A guided air cylinder pushes a pad against the end of a carton while the glue sets, but the cylinder can't sit at the pad's height. Link the two.

From the cylinder's axis: its moving yoke is 110 wide and 44 high, with M6 threads at ±25 across and ±12 up and down. The pad is 45 high, its top 31.5 below the axis, and has two M6 threads at ±25 across, 54 below the axis. The push is 273 N. At full stroke a fixed die plate stands only 11.8 mm in front of the yoke's face, covering everything higher than 22.5 mm below the axis. The pad's face must stay square to the push. One at each end of the die, twelve a year.

There are 11.8 mm between the yoke and the die plate, so the link is a flat plate 10 mm thick, and its screws may not stand out in front. The four yoke screws are countersunk flush; an M6 cap head would hit the die plate. That leaves 1.8 mm at full stroke.

The pad screws go in from the other side. Their heads sit 54 mm below the axis, where the yoke has already ended, so plain clearance holes do.

Offset loading bends the plate: 273 N acts 42 mm below the lower yoke screws, 11.5 N m. Even with the full width of both countersinks taken off, 53 mm of the 80 mm width remain, and the stress is 13 MPa. In S235 it bends less than 0.01 mm over that length, so the pad stays square as far as this plate is concerned. It is laser cut at 80 x 98.5 mm, drilled, tumbled and blackened.

The model, in build123d:

```python
"""Press arm. Origin: on the cylinder's axis, in the face toward the die."""

from build123d import *

X = Vector(1, 0, 0)
ON = (Align.CENTER, Align.CENTER, Align.MIN)
CUT = Mode.SUBTRACT
CLEAR = {3: 3.4, 4: 4.5, 5: 5.5, 6: 6.6, 8: 9, 10: 11}
SINK = 2.24  # countersink over thread diameter, ISO 10642
BED_Z = 975
PAD_Z = (864, 909)
PRESS_ARM_T, PRESS_ARM_W, PRESS_HOLES = 10, 80, (25, 12)
PRESS_BODY = (112, 49, 97)
PRESS_PLATE_T = 10
PRESS_Z = BED_Z - PRESS_PLATE_T - PRESS_BODY[1] / 2


def about(size, centre=0):
    return (centre - size / 2, centre + size / 2)


def mid(span):
    return sum(span) / 2


def both(*values):
    """Each value on both sides of zero."""
    return [side * v for side in (1, -1) for v in values]


def grid(xs, ys, zs):
    """All points with these coordinates; each is one number or several."""
    xs, ys, zs = ([v] if isinstance(v, (int, float)) else v for v in (xs, ys, zs))
    return [(x, y, z) for x in xs for y in ys for z in zs]


def seats(points, way):
    """A place at each point, with its z along way."""
    return [Plane(origin=point, z_dir=way).location for point in points]


def pegs(d, points, way, length, mode=Mode.ADD):
    with Locations(*seats(points, way)):
        Cylinder(d / 2, length, align=ON, mode=mode)


def holes(d, points, way, depth):
    pegs(d, points, way, depth, CUT)


def sunk(m, points, way, depth):
    """Clearance holes for countersunk screws."""
    holes(CLEAR[m], points, way, depth)
    with Locations(*seats(points, way)):
        Cone(SINK * m / 2, m / 2, (SINK - 1) * m / 2, align=ON, mode=CUT)


def plate(plane, outline, thickness, radius=0, mode=Mode.ADD):
    """An outline in that plane, extruded along its normal."""
    with BuildSketch(plane) as sketch:
        Polygon(*outline, align=None)
        if radius:
            fillet(sketch.vertices(), radius)
    extrude(sketch.sketch, thickness, dir=plane.z_dir, mode=mode)


def rectangle(u, v):
    return [(u[0], v[0]), (u[1], v[0]), (u[1], v[1]), (u[0], v[1])]


with BuildPart() as part:
    plate(Plane.YZ, rectangle(about(PRESS_ARM_W), (PAD_Z[0] - PRESS_Z, 22)), PRESS_ARM_T, 3)
    sunk(6, grid(0, both(PRESS_HOLES[0]), both(PRESS_HOLES[1])), X, PRESS_ARM_T)
    holes(CLEAR[6], grid(0, both(PRESS_HOLES[0]), mid(PAD_Z) - PRESS_Z), X, PRESS_ARM_T)

result = part.part
```
